- Holds the drain cock of a 400 L spray tank at the rear of a tracked machine.
- Datum: the cock's axis, which runs fore and aft. The cock's hexagon bears on the rear face.
- Cock: G3/4 bulkhead type, thread 26.4 mm, hexagon 34 mm and back nut 32 mm across flats. It clamps up to 12 mm. The tail for the hose ends 70 mm behind the rear face.
- The only support nearby is a steel chassis beam. Its side face is 45 mm to the left of the axis, and it reaches from 50 to 110 mm above it, with corners rounded by 4.5 mm. The beam ends 8 mm behind that rear face.
- Someone may pull on the hose with 200 N.
- Spray liquid drips on it.
- 300 a year.

The cock hangs below and beside the beam, so a flat plate standing edge-on to the beam's side reaches it without a fold. I cut it by laser from 4 mm S235 and weld its straight edge to the flat of the beam's side, along 47 mm. It is painted together with the beam after welding, because spray liquid drips on it.

The hole is 27 mm for the 26.4 mm thread. The plate reaches 24 mm to the right and below, which backs the whole hexagon and the nut's corners.

From the cock to the lower end of the weld is 71 mm. A pull of 200 N straight back bends the 39 mm wide section there: 200 × 71 / (39 × 4² / 6) = 137 MPa. It is worse when the hose is drawn back and up toward the beam. The pull then acts at the tail's end, 72 mm behind the plate's middle, with a lever of √(71² + 72²) = 101 mm: 200 × 101 / (39 × 4² / 6) = 194 MPa. S235 yields at 235 MPa, so the plate holds. The outer edge slopes up toward the beam, because the metal is needed near the weld and not above the cock. The free corners are rounded.

The model, in build123d:

```python
"""Drain bracket."""

import math
from functools import cache
from build123d import *

RISER_W, BEAM_Y, BEAM_X, BEAM_H = 40, 260, (-604, 610), 60
DECK_TOP = 430
DECK_T = 2
TUBE = 30
DECK_Z = DECK_TOP - DECK_T - TUBE / 2
BEAM_Z = DECK_Z - TUBE / 2 - BEAM_H / 2
DRAIN_COCK, DRAIN_BRACKET_T = (BEAM_X[1] - 8, -195, 288), 4  # at the rear, beside the left track
PORT_D = 27
CUT = Mode.SUBTRACT


def outline(*corners):
    """A face through corners (u, v), or (u, v, radius) where they are rounded."""
    ends = []
    for before, here, after in zip(corners[-1:] + corners, corners, corners[1:] + corners[:1]):
        p = Vector(*here[:2])
        a, b = (Vector(*before[:2]) - p).normalized(), (Vector(*after[:2]) - p).normalized()
        r, half = here[2] if len(here) > 2 else 0, math.radians(a.get_angle(b)) / 2
        ends.append((p + a * (r / math.tan(half)), p + (a + b).normalized() * (r / math.sin(half) - r), p + b * (r / math.tan(half))) if r else (p,))
    return joined(ends)


def joined(ends):
    """Points and three-point arcs, joined by lines into a face that looks up."""
    edges = []
    for here, after in zip(ends, ends[1:] + ends[:1]):
        edges += [Edge.make_three_point_arc(*here)] if len(here) == 3 else []
        edges += [Edge.make_line(here[-1], after[0])] if (after[0] - here[-1]).length > 1e-6 else []
    face = Face(Wire(edges))
    return face if face.normal_at().Z > 0 else -face


def prism(face, start, end, plane=Plane.XY, mode=Mode.ADD):
    """Extrudes a sketch between two heights over a plane."""
    extrude(plane.offset(min(start, end)) * face, abs(end - start), dir=plane.z_dir, mode=mode)


def holes(points, d, start, end, plane=Plane.XY):
    """Holes between two heights over a plane."""
    with Locations(*[plane.location * Pos(*p, (start + end) / 2) for p in points]):
        Cylinder(d / 2, end - start, mode=CUT)


@cache
def make_drain_bracket():
    """Drawn about the cock's axis, with x toward the robot's right and y up."""
    inner = RISER_W / 2 - BEAM_Y - DRAIN_COCK[1]
    with BuildPart() as piece:
        prism(outline((inner, -24, 6), (24, -24, 22), (24, 20, 20), (inner + 16, BEAM_Z + 22 - DRAIN_COCK[2], 6), (inner, BEAM_Z + 22 - DRAIN_COCK[2])), -DRAIN_BRACKET_T, 0)
        holes([(0, 0)], PORT_D, -DRAIN_BRACKET_T, 0)
    return piece.part


result = make_drain_bracket()
```
